Two of a cargo drone's four rotors turn anticlockwise, seen from above. This is their propeller; 2,000 are needed a year.

- It lifts 11.7 N in steady hover and 23 N in bursts.
- It sits on a flat motor face 12 mm in diameter, on a 5 mm shaft.
- The shaft's M5 thread starts 7 mm above that face and ends at 17 mm. The nut is 7.1 mm high, with a flange of 11.8 mm, and must be filled by the thread.
- Friction under the nut and on the face drives it, with up to 0.5 N m.
- The next rotors' axes are 307.6 mm away in the same plane. Keep at least 40 mm between tips.
- Hover power matters most, so use the disc that the spacing allows.
- Outdoor use; a broken one must be cheap to replace.

At 2,000 a year a mould pays, and glass-filled PA6 gives stiff blades at a low piece price. The diameter is 254 mm, a standard ten inches, which leaves 54 mm between tips.

There are three blades. In a burst each lifts 7.7 N, centred about 75 mm outside the root. The root section, some 14.9 x 2.68 mm where the blade leaves the hub and taken as an ellipse, then sees about 55 MPa from lift. Thickness falls to 0.9 mm at the tip. Both edges keep a 0.5 mm land, on which the mould parts.

The outer half of each blade has a pitch of about 127 mm. Further in the blade lies flatter than that pitch asks, because it stays within the hub's height of 9 mm. That height puts the nut fully on the thread.

Three curved pockets, 6.5 mm deep, core the hub from below. They leave walls of 2.2 to 2.6 mm and ribs of about 3 mm between them, so the hub cools more evenly. Its side has 1.5 degrees of draft. Between and above the blades it narrows upward, which frees the upper half of the mould. Under them the lower half forms the side, and there the same slope would be an undercut of up to 0.19 mm. So the side under each blade widens upward by 1.5 degrees from the same 18.4 mm at the base. The ends of these wider parts slope by at least 3 degrees, so that the mould halves close there without rubbing.

CAD program (CadQuery, mm):

```python
"""Propeller CCW."""

import math
import cadquery as cq

BLADES, HUB_D, HUB_H, HUB_BORE, HUB_DRAFT, EDGE_LAND, CAMBER = 3, 18.4, 9, 5.1, 1.5, 0.5, 0.03
HUB_POCKET_R, HUB_POCKET_W, HUB_POCKET_ANGLE, HUB_POCKET_H = 5.9, 2, 70, 6.5
BLADE_ROWS = [(5, 5.8, -5.8, 7.4, 1.6, 3), (14, 7.6, -7.9, 8, 1.1, 2.9), (26, 9.5, -10.3, 8.2, 0.9, 2.6), (40, 10.5, -11.5, 8.3, 0.8, 2.3),
              (56, 10.3, -10.7, 8.3, 1.1, 2), (74, 9.2, -9.2, 8.1, 3, 1.7), (92, 7.7, -7.6, 7.9, 4.5, 1.5), (108, 6.3, -6.2, 7.6, 5.3, 1.3),
              (118, 5.3, -5.4, 7.4, 5.6, 1.1), (123, 4.4, -5, 7.3, 5.7, 1), (125.5, 2.8, -4.8, 7, 5.8, 1), (127, 0, -4.6, 6.6, 5.8, 0.9)]
DRAFT = 1


def camber_line(row, spin, share):
    """The middle of the blade at that share of the chord from the leading edge."""
    x, lead, trail, high, low, _ = row
    return cq.Vector(x, spin * (lead + (trail - lead) * share), high + (low - high) * share + 4 * CAMBER * (lead - trail) * share * (1 - share))


def aerofoil(row, spin):
    """A cambered section, thickest at a third of the chord, with a land on both edges for the mould's parting."""
    shares = (0, 0.06, 0.18, 0.35, 0.55, 0.78, 1)
    half = [EDGE_LAND / 2 + (row[5] - EDGE_LAND) / 2 * full for full in (0, 0.5, 0.88, 1, 0.86, 0.5, 0)]
    upper, lower = ([camber_line(row, spin, s) + cq.Vector(0, 0, way * h) for s, h in zip(shares, half)] for way in (1, -1))
    return cq.Wire.assembleEdges([cq.Edge.makeSpline(upper, parameters=shares), cq.Edge.makeLine(upper[-1], lower[-1]),
                                  cq.Edge.makeSpline(lower, parameters=shares), cq.Edge.makeLine(lower[0], upper[0])])


def foot_section(row, spin):
    """From the blade's middle to below the hub, a little wider than the blade; the ends slope, so that the mould halves close there without rubbing."""
    return cq.Wire.makePolygon([camber_line(row, spin, -0.01), camber_line(row, spin, 1.01),
                                *[cq.Vector(row[0], camber_line(row, spin, share).y, -1) for share in (1.05, -0.05)]], close=True)


def hub_cone(draft):
    """The hub's outside, with its seam between two blades."""
    return cq.Workplane("XY").circle(HUB_D / 2).extrude(HUB_H, taper=draft).rotate((0, 0, 0), (0, 0, 1), 60)


def hub_pocket():
    """A drafted pocket along an arc, with round ends."""
    def polar(radius, angle, along=0):
        a = math.radians(angle)
        return radius * math.cos(a) - along * math.sin(a), radius * math.sin(a) + along * math.cos(a)

    end, w = HUB_POCKET_ANGLE / 2, HUB_POCKET_W / 2
    inner, outer = HUB_POCKET_R - w, HUB_POCKET_R + w
    return (
        cq.Workplane("XY")
        .moveTo(*polar(outer, -end))
        .threePointArc(polar(outer, 0), polar(outer, end))
        .threePointArc(polar(HUB_POCKET_R, end, w), polar(inner, end))
        .threePointArc(polar(inner, 0), polar(inner, -end))
        .threePointArc(polar(HUB_POCKET_R, -end, -w), polar(outer, -end))
        .close()
        .extrude(HUB_POCKET_H, taper=DRAFT)
    )


def propeller(spin):
    # the lower mould half forms the hub's side under a blade, so it widens upward there
    foot = cq.Workplane(obj=cq.Solid.makeLoft([foot_section(row, spin) for row in BLADE_ROWS[:2]])).intersect(hub_cone(-HUB_DRAFT))
    blade = cq.Workplane(obj=cq.Solid.makeLoft([aerofoil(row, spin) for row in BLADE_ROWS]))
    angles = [i * 360 / BLADES for i in range(BLADES)]

    prop = hub_cone(HUB_DRAFT)
    for angle in angles:
        prop = prop.union(blade.rotate((0, 0, 0), (0, 0, 1), angle))
        prop = prop.union(foot.rotate((0, 0, 0), (0, 0, 1), angle))
    prop = prop.cut(cq.Workplane("XY").circle(HUB_BORE / 2).extrude(HUB_H))

    # the hub is cored from below
    pocket = hub_pocket()
    for angle in angles:
        prop = prop.cut(pocket.rotate((0, 0, 0), (0, 0, 1), angle))
    return prop


result = propeller(1)
```
